All leads of a robot arm rise through the middle of its swing axis, where a greased gear room surrounds them. A fixed tube must keep leads and grease apart. Heights are from the underside of the base's iron roof.

- Roof: a 75 mm hole from 0 to 26 mm, then a recess 6 mm deep, in which the reducer leaves 114 mm free
- Above it, a gear sleeve with an 84 mm bore spins around the tube at up to 1,580 rpm
- A 75 mm shaft seal in the turning turret runs on the tube from 210 to 220 mm, at 20 rpm
- The turret's opening is 80 mm wide and ends at 229 mm; the tube must stand out above it
- Inside: plastic liners, 66.6 mm outside, enter from both ends and are bonded
- The tube must not turn or sink
- 60 a year

Seal and liners set the two diameters: 75 mm outside and 67 inside, which leaves a wall of 4 mm. I turn it from thick-walled C45 tube, since boring it from solid bar would waste most of the metal.

The lowest 26 mm are 0.08 mm oversize and are pressed into the roof. This holds the tube against the seal's drag and closes the joint to grease. Above them, a collar 81 mm across and 6 mm high lands on the floor of the recess, so the tube can't sink and its height is set without measuring.

From there a plain 75 mm cylinder runs up to 228 mm, and a taper goes on to 235, 6 above the turret's opening. The cylinder clears the spinning sleeve by 4.5 mm all round. The seal rubs at only 0.08 m/s, so the steel needs no hardening. Both mouths of the bore have chamfers, 1.5 mm at the bottom and 0.5 at the top, which lead the liners in.

The taper is there for the seal, for the upper end is pushed through it from below. A 1 mm chamfer would leave an edge 73 mm across, on which the lip can catch and tear. So the last 7 mm taper to 70.5 mm, and both edges of the taper are rounded to 0.5 mm. With a 1.5 mm chamfer in the bore, only 0.25 mm of rim would be left at this end; with 0.5 mm it is 1.25, less the rounding.

The part in CadQuery (millimetres):

```python
"""Cable pipe, upright as fitted. Its z counts from the underside of the base, 133 below the underside of the roof."""

import cadquery as cq

PRESS = 0.02  # step of interference; the press fit in the roof takes four
BASE_H = 165
BASE_ROOF = BASE_H - 32
PIPE_D, PIPE_BORE, PIPE_TOP = 75, 67, 368

# the tapered end, which goes through the shaft seal from below; chamfer: in the bore
NOSE_D, NOSE_LENGTH, NOSE_R, NOSE_CHAMFER = 70.5, 7, 0.5, 0.5

EDGE = 1  # chamfers outside
BORE_EDGE = 1.5  # chamfer at the foot of the bore

press_r = (PIPE_D + 4 * PRESS) / 2
collar_r = (PIPE_D + 6) / 2
pipe_r = PIPE_D / 2
bore_r = PIPE_BORE / 2

outside = [
    (press_r - EDGE, BASE_ROOF),
    (press_r, BASE_ROOF + EDGE),
    (press_r, BASE_H - 6),
    (collar_r - EDGE, BASE_H - 6),
    (collar_r, BASE_H - 6 + EDGE),
    (collar_r, BASE_H - EDGE),
    (collar_r - EDGE, BASE_H),
    (pipe_r, BASE_H),
    (pipe_r, PIPE_TOP - NOSE_LENGTH),
    (NOSE_D / 2, PIPE_TOP),
]
inside = [
    (bore_r + BORE_EDGE, BASE_ROOF),
    (bore_r, BASE_ROOF + BORE_EDGE),
    (bore_r, PIPE_TOP - NOSE_CHAMFER),
    (bore_r + NOSE_CHAMFER, PIPE_TOP),
]

result = (
    cq.Workplane("XZ")
    .polyline([*outside, *reversed(inside)])
    .close()
    .revolve(360, (0, 0, 0), (0, 1, 0))
    # both edges of the taper are rounded
    .edges("%CIRCLE")
    .filter(lambda e: e.Center().z > PIPE_TOP - NOSE_LENGTH - 0.1 and e.radius() > NOSE_D / 2 - 0.1)
    .fillet(NOSE_R)
)
```
